- Takes 350 A of welding current past a four-roll wire drive, from the cable inlet to the torch socket.
- Datum: the wire's axis, x from the torch socket's contact shoulder toward the inlet, y across, z up.
- At x 0: a 31 mm shoulder with an M16 stem pointing toward the inlet, which takes a nut and a 31.5 mm disc spring.
- At x 209 to 212: the gap where the inlet's 31 mm shoulder clamps against the drive's guide. Its 24 mm threaded neck passes through.
- The drive rolls reach z 36.3 between y -8 and 8. The drive's frame stands from y 8 to 18, up to z 46. Pressure knobs start at z 56.
- Everything here is at welding voltage, in a dry case.
- 300 a year.

Copper 3 mm thick and 30 mm wide gives 90 mm², so 350 A runs at 3.9 A/mm². Over some 300 mm of path the bar loses about 7 W, which the case can shed.

The bar bridges the rolls. Its underside lies at z 42, nearly 6 mm above them, and its top at z 45, well under the knobs. It is centred at y -9, which leaves 2 mm to the drive's frame, so each ear carries its hole 9 mm off the bar's centre line.

The ears are 212 mm apart over their outer faces and end in R17 rounds, wide enough for the 31 mm shoulders. The holes are 17 and 24.5 mm, to pass stem and neck. Both ears are clamped metal to metal.

The blank is laser cut, and the ears are bent with an inside radius of 3 mm. Tin plating keeps the contact faces from oxidising.

The part in FreeCAD (millimetres):

```python
"""Busbar, drawn upside down: turned half round about x from the way it is fitted.

Its top face lies at z 0, the ears point up, and the wire's axis runs at y -9, z 45. x is as in the brief.
"""

import math
import FreeCAD as App
import Part
from FreeCAD import Vector


def polar(r, degrees, centre=(0, 0)):
    return (centre[0] + r * math.cos(math.radians(degrees)), centre[1] + r * math.sin(math.radians(degrees)))


FEEDER_X = (-208, 32)
FEEDER_L = FEEDER_X[1] - FEEDER_X[0]
WIRE_PORT = 24
EURO_SHOULDER = 20
EURO_STEM = 16
BUSBAR_X, BUSBAR_T, BUSBAR_W, BUSBAR_EAR = 8, 3, 30, (-9, 45, 17)
BUSBAR_L = FEEDER_L - EURO_SHOULDER - BUSBAR_X
BUSBAR_HOLES = (EURO_STEM + 1, WIRE_PORT + 0.5)
BUSBAR_LEG = [(-BUSBAR_W / 2, 4 * BUSBAR_T, 0), (BUSBAR_W / 2, 4 * BUSBAR_T, 0), BUSBAR_EAR]


def sketch(place, pieces):
    """A face from lines (two points) and arcs (three points)."""
    edges = []
    for piece in pieces:
        points = [place(*spot) for spot in piece]
        curve = Part.Arc(*points) if len(points) == 3 else Part.LineSegment(*points)
        edges.append(curve.toShape())
    return Part.Face(Part.Wire(edges))


def leg(x, thickness):
    """An ear with its straight flanks tangent to the round end."""
    left, right = BUSBAR_LEG[0][:2], BUSBAR_LEG[1][:2]
    centre, r = BUSBAR_EAR[:2], BUSBAR_EAR[2]
    come = math.degrees(math.atan2(centre[1] - right[1], centre[0] - right[0]) - math.asin(r / math.dist(right, centre))) - 90
    go = (math.degrees(math.atan2(left[1] - centre[1], left[0] - centre[0]) + math.asin(r / math.dist(left, centre))) - 90) % 360
    meet, middle, leave = (polar(r, angle, centre) for angle in (come, (come + go) / 2, go))
    face = sketch(lambda y, z: Vector(x, y, z), [(left, right), (right, meet), (meet, middle, leave), (leave, left)])
    return face.extrude(Vector(thickness, 0, 0))


t, end, rise = BUSBAR_T, BUSBAR_L, BUSBAR_LEG[0][1]
near, far = (2 * t, 2 * t), (end - 2 * t, 2 * t)  # centres of the bends

busbar = sketch(lambda x, z: Vector(x, -BUSBAR_W / 2, z), [
    ((0, rise), (0, 2 * t)),
    ((0, 2 * t), polar(2 * t, 225, near), (2 * t, 0)),
    ((2 * t, 0), (end - 2 * t, 0)),
    ((end - 2 * t, 0), polar(2 * t, 315, far), (end, 2 * t)),
    ((end, 2 * t), (end, rise)),
    ((end, rise), (end - t, rise)),
    ((end - t, rise), (end - t, 2 * t)),
    ((end - t, 2 * t), polar(t, 315, far), (end - 2 * t, t)),
    ((end - 2 * t, t), (2 * t, t)),
    ((2 * t, t), polar(t, 225, near), (t, 2 * t)),
    ((t, 2 * t), (t, rise)),
    ((t, rise), (0, rise)),
]).extrude(Vector(0, BUSBAR_W, 0))

for x, hole in zip((0, end - t), BUSBAR_HOLES):
    busbar = busbar.fuse(leg(x, t))
    busbar = busbar.cut(Part.makeCylinder(hole / 2, t + 2, Vector(x - 1, BUSBAR_EAR[0], BUSBAR_EAR[1]), Vector(1, 0, 0)))

result = busbar.removeSplitter()
Part.show(result)
```
